A prosthetic hand plugs into a collar on the forearm and is turned there by the wearer's other hand. This ring lies between the two and sets how far the hand can rattle along the axis.

- Hand side: a stainless body, 35.95 mm in diameter, passes through the ring. Its flat shoulder reaches out to 38 mm.
- Arm side: the anodised aluminium collar has a flat face from 37.2 to 42.9 mm in diameter.
- With the hand pulled out against its retaining pins, shoulder and collar face stand 2.1 mm apart. The end shake wanted is 0.1 mm.
- The ring must not stand out past the collar.
- Load: 20 N of axial push while the hand is turned. No lubricant, since the joint is open to sleeves and skin.
- 40 a year.

The gap of 2.1 mm less 0.1 mm of shake fixes the thickness at 2.0 mm. An error in it goes straight into the shake, so both faces are cut, to within 0.02 mm.

Stainless steel turning dry on anodised aluminium would scuff. Acetal slides on both without grease. The load is no concern: the shoulder bears on the ring from 36.6 to 38 mm in diameter, about 82 mm², so 20 N gives 0.24 MPa.

The bore is 36.6 mm, which leaves 0.325 mm a side round the body, so the ring never grips it. The outside is 42 mm, 0.45 mm a side inside the collar's edge while the ring lies central, but nothing centres it. With the body's own 0.025 mm a side in the collar's 36 mm bore, the ring can sag by 0.35 mm, and it is then still 0.1 mm inside the edge. At 42.5 mm it would stand out 0.15 mm past the collar. At 40 a year I turn it from acetal tube and face it to thickness in a step collet. The section stays a plain rectangle, so it can go in either way round.

CAD program (FreeCAD, mm):

```python
"""Wrist washer. Faced on both sides to within 0.02, since it sets the wrist's end shake."""

import FreeCAD as App
import Part
from FreeCAD import Vector

PLUG_D = 36
PLUG_SHOULDER = -2.6
COLLAR_FRONT = -0.6
COLLAR_D = 43

WRIST_WASHER = (PLUG_D + 0.6, COLLAR_D - 1, COLLAR_FRONT - PLUG_SHOULDER)  # stays inside the collar's edge even when it sags on the body


def ring(inside, outside, length):
    bore = Part.makeCylinder(inside / 2, length + 2, Vector(0, 0, -1))
    return Part.makeCylinder(outside / 2, length).cut(bore)


result = ring(*WRIST_WASHER)
Part.show(result)
```
